A magnetic stirrer carries a jointed electrode arm at its rear corner. Its floor closes the housing and steadies the arm's socket. Coordinates in mm start at the middle of the front edge, at bench level.
- The shell above measures 164.5x195, corners R4.5. Its rim is at z=7.7, with a rebate of 162.3x192.8 up to z=9.5.
- The shell's bosses for 2.9 mm screws end at (-72,28,11.5), (58,28,29) and (±71,183,41).
- The arm's socket runs down as a tube, 14.8 outside, to z=6 at (-59.5,171). A push of 8 N on the arm, 266 above the socket's rim, loads the tube's end sideways with 8 x 266 / 48 = 44 N.
- A joining plate, 220x66x2, lies flush underneath, centred on (-82.5,70), with screws at (-27.5,53) and (-27.5,87).
- Feet hold the underside at z=3.
- Wet benches, 70% ethanol.
- 3,000 a year.

Apart from closing the housing, this floor has to take 44 N from the arm's socket. A ring round the tube's end does that. It stands 5 mm high and overlaps the tube by 4.5 mm. Its bore is 15 mm at the foot, 0.2 mm more than the tube, and widens by 3° a side, so the tube finds its way in when the shell is lowered. Without the ring, the deck alone would have to resist the arm's 2,130 N mm.

I mould the tray in ABS, with 2.5 mm walls. Every feature points up or down, so a plain two-part mould is enough.

Four hollow pillars, cored from below, reach up to the shell's bosses and let one short screw length serve all of them. A lip fits the shell's rebate with 0.15 mm a side. Above the joining plate's recess the floor is raised by 2 mm to keep its thickness, and two bosses there take the plate's screws.

The model, in build123d:

```python
"""Stirrer tray."""

from math import radians, tan
from build123d import *

CASE_W, CASE_D, CASE_R, CASE_DRAFT = 164.5, 195, 4.5, 1.5
CASE_X = 82.5  # from the joining plate's middle to the tray's, along x
WALL = 2.5
COVE = 1.2  # the lip's corners, seen from above, get at least 2.5 times this radius
FOOT_H = 3
FLOOR = FOOT_H + WALL
SEAM = 7.2
LIP_TOP = 9.5
SKIRT = 1.1
BOSS_D, PILOT = 6.4, 2.3  # for 2.9 screws
PILLAR_BORE, PILLAR_WALL = 7, 2  # wells for the case screws
STIRRER_SCREWS = [(-72, 28, 11.5), (58, 28, 29), (-71, 183, 41), (71, 183, 41)]
PLATE_W, PLATE_D, PLATE_T, PLATE_Y = 220, 66, 2, 70  # joining plate
PLATE_PITCH, PLATE_BOSS = (110, 34), 15
SWIVEL_X = -59.5
SWIVEL_Y = 171
STAY_D = 14.8
STAY_RING = 5
UP = (Align.CENTER, Align.CENTER, Align.MIN)
DOWN = (Align.CENTER, Align.CENTER, Align.MAX)


def lean(height, angle):
    return height * tan(radians(angle))


def rounded(points):
    """A face through corners (x, y) or (x, y, radius)."""
    with BuildSketch() as face:
        Polygon(*[p[:2] for p in points], align=None)
        for x, y, radius in (p for p in points if len(p) == 3):
            fillet(face.vertices().sort_by_distance((x, y, 0))[0], radius)
    return face.sketch


def turned(points):
    """A solid of revolution about z through corners (r, z) or (r, z, radius)."""
    with BuildPart() as solid:
        with BuildSketch(Plane.XZ):
            add(rounded(points))
        revolve(axis=Axis.Z)
    return solid.part


def drafted(d, bottom, top, draft, *radius):
    """A round of diameter d at its bottom, which widens upward by the draft; radius: of its lower edge."""
    return turned([(0, bottom), (d / 2, bottom, *radius), (d / 2 + lean(top - bottom, draft), top), (0, top)])


def case_block(inset, bottom, top):
    """The housing's plan, leaning in above the seam."""
    with BuildPart() as block:
        with BuildSketch(Plane.XY.offset(bottom)):
            with Locations((0, CASE_D / 2)):
                RectangleRounded(CASE_W - 2 * inset, CASE_D - 2 * inset, max(CASE_R - inset, 2.5 * COVE))
        extrude(amount=top - bottom, taper=CASE_DRAFT)
    return block.part


def tray(screws, side):
    """A housing's floor."""
    plate_x = side * (CASE_X - PLATE_PITCH[0] / 2)
    with BuildPart() as floor:
        with BuildSketch(Plane.XY.offset(SEAM)):
            with Locations((0, CASE_D / 2)):
                RectangleRounded(CASE_W, CASE_D, CASE_R)
        extrude(amount=FOOT_H - SEAM, taper=3)
        fillet(floor.edges().group_by(Axis.Z)[0], 1.2)
        add(case_block(SKIRT + 0.15, SEAM, LIP_TOP))
        with BuildSketch(Plane.XY.offset(LIP_TOP)):
            with Locations((0, CASE_D / 2)):
                RectangleRounded(CASE_W - 2 * WALL, CASE_D - 2 * WALL, CASE_R - WALL)
        extrude(amount=FLOOR - LIP_TOP, taper=1, mode=Mode.SUBTRACT)
        with Locations((side * (CASE_X - PLATE_W / 4 - 2), PLATE_Y, FLOOR)):
            Box(PLATE_W / 2, PLATE_D + 4, PLATE_T, align=UP)
        with Locations((side * CASE_X, PLATE_Y, FOOT_H + PLATE_T)):
            Box(PLATE_W + 0.6, PLATE_D + 0.6, PLATE_T, align=DOWN, mode=Mode.SUBTRACT)
        with Locations(*[(plate_x, PLATE_Y + y * PLATE_PITCH[1] / 2) for y in (-1, 1)]):
            add(drafted(BOSS_D, FLOOR, PLATE_BOSS, -1))
            add(drafted(PILOT, FOOT_H, PLATE_BOSS, 0), mode=Mode.SUBTRACT)
        for x, y, z in screws:
            flare = 2 * lean(z - FOOT_H, 0.7)
            with Locations((x, y)):
                add(drafted(PILLAR_BORE + 2 * PILLAR_WALL + flare, FOOT_H + 1, z, -0.7))
                add(drafted(PILLAR_BORE + flare, FOOT_H, z - PILLAR_WALL, -0.7), mode=Mode.SUBTRACT)
                add(drafted(3.2, FOOT_H, z, 0), mode=Mode.SUBTRACT)
    return floor.part


with BuildPart() as floor:
    add(tray(STIRRER_SCREWS, -1))
    with Locations((SWIVEL_X, SWIVEL_Y, FLOOR)):
        add(drafted(STAY_D + 4.2, 0, STAY_RING, -1) - drafted(STAY_D + 0.2, 0, STAY_RING, 3))

result = floor.part
```
